A vacuum chamber stands on a table, and two rails under the table hold it down. Please design the rail; we build 20 machines a year, so 40 rails.

Each spans 491 mm between frame members of 38.1 mm square tube, with its top flush with theirs. The table, 6.35 mm thick, lies on it. Two M10 bolts come up from below on the rail's centre line, 155.4 and 282.4 mm from its left end, and run through the table and hollow posts to the chamber. Their heads are Ø16 × 10 mm. The front rail also carries an earth stud and a door-switch tab.

If the vacuum pump's rotor seizes, the chamber must stay on its frame. The torque is 4.4 kN m, shared by both rails. In each, one bolt pulls up and the other post presses down with 4,400 / (2 × 0.127) = 17 kN. The rail may be stressed up to yield. Indoor use.

What decides this rail is the seized pump: 17 kN up and 17 kN down, 127 mm apart. It is solid 38.1 mm square bar in S235, to match the frame's size and steel.

With hinged ends, each end reacts with 17,300 × 127 / 491 = 4.5 kN. At the bolt 209 mm from the right end that makes 0.93 kN m, or about 195 MPa in the drilled section, under the yield of 225 for bar this thick. The welded ends should lower the figure to an estimated 165 MPa, still to be tested.

Tube would yield. With a 3 mm wall it would reach at least 360 MPa. Rolled tube with a 6 mm wall has corners of about 12 mm outside and 6 mm inside. With hinged ends that makes about 330 MPa at the bolt, 40% over its yield of 235, and it leaves the Ø16 heads a flat only 14 mm wide.

Ø20 holes are bored 32.1 mm deep from below, with flat bottoms, so that the Ø16 heads and a key can pass. The bolt heads bear on the 6 mm that stays above them, which has Ø11 clearance holes. The rail is welded in, then powder coated with the bolt seats masked.

CAD program (build123d, mm):

```python
"""Chamber rail. The origin is at the middle of its length and section; x runs to the right, so its left end lies at x = -245.5, and z runs up."""

from build123d import *

TUBE = 38.1  # the frame's tube, and this bar
BAY = 491
AXIS_X, AXIS_Y = 257, 254  # the chamber's axis, from the frame's left and front faces
CLEAR = {2: 2.4, 3: 3.4, 4: 4.5, 5: 5.5, 6: 6.6, 8: 9, 10: 11}
POST_X = [TUBE / 2 + k * (BAY + TUBE) for k in range(4)]
BAY_X = [x + (TUBE + BAY) / 2 for x in POST_X[:3]]
BRIDGE_Y = AXIS_Y - TUBE / 2
BRIDGE_POST_X = 63.5
BRIDGE_POSTS = [(-BRIDGE_POST_X, -BRIDGE_Y), (BRIDGE_POST_X, -BRIDGE_Y)]
RAIL_BOLTS = [(AXIS_X - BAY_X[0] + x, 0) for x, _ in BRIDGE_POSTS]  # this rail's two of the four bolts M10 A2-70 that hold the chamber, through the posts, in a rotor crash of 4.4 kN m
BOLT_SEAT_T, BOLT_ACCESS_D = 6, 20  # what stays above the bolts' heads, and the flat-bottomed bores that let them in
CENTRE = ((0, 0),)
CUT = Mode.SUBTRACT


def sketch_plane(axis, level):
    """The sketch's coordinates are (y, z) along "x", (x, z) along "y" and (x, y) along "z"; axis may be a plane."""
    if isinstance(axis, Plane):
        return axis.offset(level), axis.z_dir
    return {"x": (Plane.YZ.offset(level), (1, 0, 0)), "y": (Plane.XZ.offset(-level), (0, 1, 0)), "z": (Plane.XY.offset(level), (0, 0, 1))}[axis]


def boss(d, start, end, at=CENTRE, axis="z", mode=Mode.ADD, bore=0):
    plane, way = sketch_plane(axis, start)
    with BuildSketch(plane) as sketch:
        with Locations(*at):
            Circle(d / 2)
            if bore:
                Circle(bore / 2, mode=CUT)
    extrude(sketch.sketch, amount=end - start, dir=way, mode=mode)


def holes(d, start, end, at=CENTRE, axis="z"):
    boss(d, start, end, at, axis, CUT)


def pad(w, h, start, end, at=CENTRE, axis="z", mode=Mode.ADD, r=0):
    plane, way = sketch_plane(axis, start)
    with BuildSketch(plane) as sketch:
        with Locations(*at):
            if r >= min(w, h) / 2:
                SlotOverall(max(w, h), min(w, h), rotation=90 * (h > w))
            elif r:
                RectangleRounded(w, h, r)
            else:
                Rectangle(w, h)
    extrude(sketch.sketch, amount=end - start, dir=way, mode=mode)


with BuildPart() as piece:
    pad(TUBE, TUBE, -BAY / 2, BAY / 2, axis="x")  # solid: tube would yield at the bolts
    holes(CLEAR[10], 0, TUBE, RAIL_BOLTS)
    holes(BOLT_ACCESS_D, -TUBE, TUBE / 2 - BOLT_SEAT_T, RAIL_BOLTS)

result = piece.part
```
